One of two side walls of a lift column that carries a swinging load arm. Heights are from the floor, x is forward from the column's middle.

- Wall runs from the base plate (20) to the top cap (2389); back and front plates end at x = -190 and +190
- Drive shaft's bearing housing, spigot 94.94 mm, flange 125 mm with eight M6 screws on a 110 mm circle, one of them straight forward: x -67, height 2260, load 4.8 kN
- Two fixed 40 mm axles: x 81, height 2235, load 6.2 kN; and x -62, height 2117, lightly loaded; each ends under a cap with four M6 screws on a 66 mm circle, one of them straight forward
- The opposite wall carries the same shafts, which must run true
- Inner shelf with two tabs 80 × 10 mm: x ±82, height 440 to 450
- Two sensors on the inner face, each held by one M8 screw from outside: x 154, heights 941 and 1441
- A hand must reach the chain's rear run, behind an inner wall at x = 88, to oil it from standing height
- Wall's share of the bending moment: 9.6 kN m
- 120 a year, indoors

Bending and shaft loads both lie in the plane of this wall, so a flat plate does the job: 10 mm S235, laser-cut, 380 × 2369 mm. An axle with 6.2 kN presses on 40 × 10 mm, only 16 MPa.

The shafts must line up with the other wall, and welding moves plates. So the 95 mm and the two 40.1 mm seats are finished after welding, through both walls in one clamping. The laser cuts them 4 mm smaller; the model shows them finished. Ten millimetres also gives M6 threads enough depth: eight round the bearing housing and four round each axle.

Slots with 0.2 mm of play all round take the shelf's tabs and locate it for welding. The oil port is 130 mm wide at x -39, height 1081, in the space behind the inner wall. With that hole cut out, 9.6 kN m gives about 50 MPa at the wall's edge. Four M4 threads hold the port's cover, and two 9 mm holes take the sensors' screws.

The model, in build123d:

```python
"""Near side, lying on its inner face: x is forward, y is the height from the floor."""

import math
from build123d import *

BASE_T = 20
COL_X = 190
COL_TOP = 2395
SIDE_T = 10
CAP_T = 6
SIDE_TOP = COL_TOP - CAP_T
DIAPHRAGM_Z = 440
DIAPHRAGM_T = 10
TAB_X, TAB_L = 82, 80  # the diaphragm's tabs are welded into slots of the sides
PORT_AT = (-39, 1081)
PORT_HOLE = 130
PORT_CIRCLE = 146
SWITCH_X, SWITCH_Z = 154, (941, 1441)
DRIVE_AT, HEAD_AT, WRAP_AT = (-67, 2260), (81, 2235), (-62, 2117)  # x and height of the three cross shafts
IDLER_BEARING = (40, 68, 15)
AXLE_HOLE = IDLER_BEARING[0] + 0.1
AXLE_CAP_CIRCLE = 66
FLANGE_CIRCLE = 110
FLANGE_SPIGOT = 95
CLEAR = {3: 3.4, 4: 4.5, 5: 5.5, 6: 6.6, 8: 9, 10: 11, 12: 13.5, 16: 17.5}
CUT = Mode.SUBTRACT


def circle_of(d, count, start=0, about=(0, 0)):
    return [(about[0] + d / 2 * math.cos(math.radians(start + 360 * k / count)), about[1] + d / 2 * math.sin(math.radians(start + 360 * k / count))) for k in range(count)]


def field(x0, x1, y0, y1, r=0, mode=Mode.ADD):
    with Locations(((x0 + x1) / 2, (y0 + y1) / 2)):
        RectangleRounded(abs(x1 - x0), abs(y1 - y0), r, mode=mode) if r else Rectangle(abs(x1 - x0), abs(y1 - y0), mode=mode)


def holes(points, d):
    with Locations(*points):
        Circle(d / 2, mode=CUT)


FLANGE_HOLES = circle_of(FLANGE_CIRCLE, 8, 0, DRIVE_AT)
AXLE_CAP_HOLES = circle_of(AXLE_CAP_CIRCLE, 4, 0, HEAD_AT) + circle_of(AXLE_CAP_CIRCLE, 4, 0, WRAP_AT)
PORT_HOLES = circle_of(PORT_CIRCLE, 4, 45, PORT_AT)


def column_side():
    """What both sides of the column share."""
    field(-COL_X, COL_X, BASE_T, SIDE_TOP)
    for x in (-TAB_X, TAB_X):
        field(x - TAB_L / 2 - 0.2, x + TAB_L / 2 + 0.2, DIAPHRAGM_Z - 0.2, DIAPHRAGM_Z + DIAPHRAGM_T + 0.2, mode=CUT)
    holes([DRIVE_AT], FLANGE_SPIGOT)
    holes([HEAD_AT, WRAP_AT], AXLE_HOLE)
    holes(FLANGE_HOLES + AXLE_CAP_HOLES, 6)


with BuildPart() as side:
    with BuildSketch():
        column_side()
        holes([PORT_AT], PORT_HOLE)
        holes(PORT_HOLES, 4)
        holes([(SWITCH_X, z) for z in SWITCH_Z], CLEAR[8])
    extrude(amount=SIDE_T)

result = side.part
```
